This is the heat-carrying body of a lift-off tube block on a heated laboratory shaker. Datum: centre of the hot plate's face, z up, millimetres.

- Warm 24 tubes (7.9 body, conical end with round tip), 6 x 4 at 17 pitch, tips at z = 2.
- Sit on the flat 75 x 61 plate, at up to 110 °C, even when the block is cold. Its 4 mm pins at (±32, 0) stand 4 high.
- Fit a basin 100.5 x 66.5 at z = 0, and a cover 99.5 x 65.9 inside, with its roof at z = 26.
- At (±17, ±17) take 16 x 3 steel keepers, faces at z = 0.1, and the cover's 7.8 mm bosses, ending at z = 19.5. M3 screws join them.
- Take 4 x 3 code magnets at (±46, 0), faces at z = 0.1.
- Take a 3 mm thermometer at (−47, 17) and (47, −17).
- Weigh at most 0.42 kg; friction, not the pins, must hold it at 37 m/s².
- Withstand wiping with 70% ethanol.
- 3,000 a year.

Heat has to reach 24 wells through a body that friction alone can hold. Aluminium 6061-T6 conducts well and weighs 140 cm³ x 2.7 g/cm³ = 0.38 kg; copper would weigh 1.25 kg. The core is milled from bar, with outline and wells cut from above and the flat contact face and its pockets from below, then anodised.

The body is 99 x 65 x 26 mm. Wells of 8.1 mm leave 0.1 mm round each tube, then taper to a round 5 mm end, which keeps metal close to the liquid.

The keeper pockets are 3.1 mm deep. The 3 mm keepers therefore stay 0.1 mm back, and aluminium meets the plate first.

A plate 90 K hotter than the block spreads its pins by 64 x 23 x 10⁻⁶ x 90 = 0.13 mm. Two round 4.1 mm holes have only 0.10 mm of play and would jam, so one is a slot 5 mm long. Chamfers of 0.6 mm lead the pins in. The thermometer holes are 3.2 mm wide and 15 mm deep.

The model, in CadQuery:

```python
"""Block core."""

import math

import cadquery as cq

pitch, well_d, well_depth = 17, 8.1, 26  # tube 0.5 hole
well_mouth_d = 8.4  # the core's chamfer ends flush with the jacket's hole
well_straight, well_tip_d = 12, 5  # the taper under the tube's cone
wells = [((i - 2.5) * pitch, (j - 1.5) * pitch) for j in range(4) for i in range(6)]
core_size, core_h = (99, 65, 3), 26
block_h = 28
probes, probe_d, probe_depth = [(-47, pitch), (47, -pitch)], 3.2, 15
magnets = [(x, y) for x in (-pitch, pitch) for y in (-pitch, pitch)]
keeper_d, keeper_t, keeper_sink, jacket_seat_d, jacket_boss_h = 16, 3, 0.1, 8, 6.5
pins = [(-32, 0), (32, 0)]
pin_d = 4
pin_hole_d, pin_slot_l, pin_lead_in, pin_depth = 4.1, 5, 0.6, 6  # one hole is a slot, so that a cold block fits a hot plate
code_x, code_d, code_h = 46, 4, 3
codes = [(-code_x, 0), (code_x, 0)]

taper_z, tip_z = block_h - well_straight, block_h - well_depth + well_tip_d / 2
tip_r = well_tip_d / 2

well = (
    cq.Workplane("XZ")
    .moveTo(0, core_h)
    .lineTo(well_mouth_d / 2, core_h)
    .lineTo(well_d / 2, core_h - (well_mouth_d - well_d) / 2)
    .lineTo(well_d / 2, taper_z)
    .lineTo(tip_r, tip_z)
    .threePointArc((tip_r * math.sqrt(0.5), tip_z - tip_r * math.sqrt(0.5)), (0, tip_z - tip_r))
    .close()
    .revolve(360, (0, 0, 0), (0, 1, 0))
)
pin_slot = cq.Sketch().rect(pin_slot_l, pin_hole_d).vertices().fillet(pin_d / 2)

length, width, radius = core_size
core = (
    cq.Workplane("XY")
    .box(length, width, core_h, centered=(True, True, False))
    .edges("|Z")
    .fillet(radius)
    .cut(cq.Workplane("XY").pushPoints(wells).eachpoint(lambda loc: well.val().moved(loc)))
)
core = (
    core.faces(">Z")
    .workplane(origin=(0, 0, core_h))
    .pushPoints(probes)
    .hole(probe_d, probe_depth)
    .pushPoints(magnets)
    .cboreHole(3.4, jacket_seat_d, jacket_boss_h)
)
core = (
    core.copyWorkplane(cq.Workplane("XY"))
    .pushPoints(magnets)
    .circle((keeper_d + 0.2) / 2)
    .cutBlind(keeper_sink + keeper_t)
    .pushPoints(pins[1:])
    .circle(pin_hole_d / 2)
    .cutBlind(pin_depth)
    .pushPoints(pins[:1])
    .placeSketch(pin_slot)
    .cutBlind(pin_depth)
    .pushPoints(pins)
    .circle(pin_hole_d / 2 + pin_lead_in)
    .cutBlind(1, taper=45)
    .pushPoints(codes)
    .circle((code_d + 0.1) / 2)
    .cutBlind(keeper_sink + code_h)
)

result = core
```
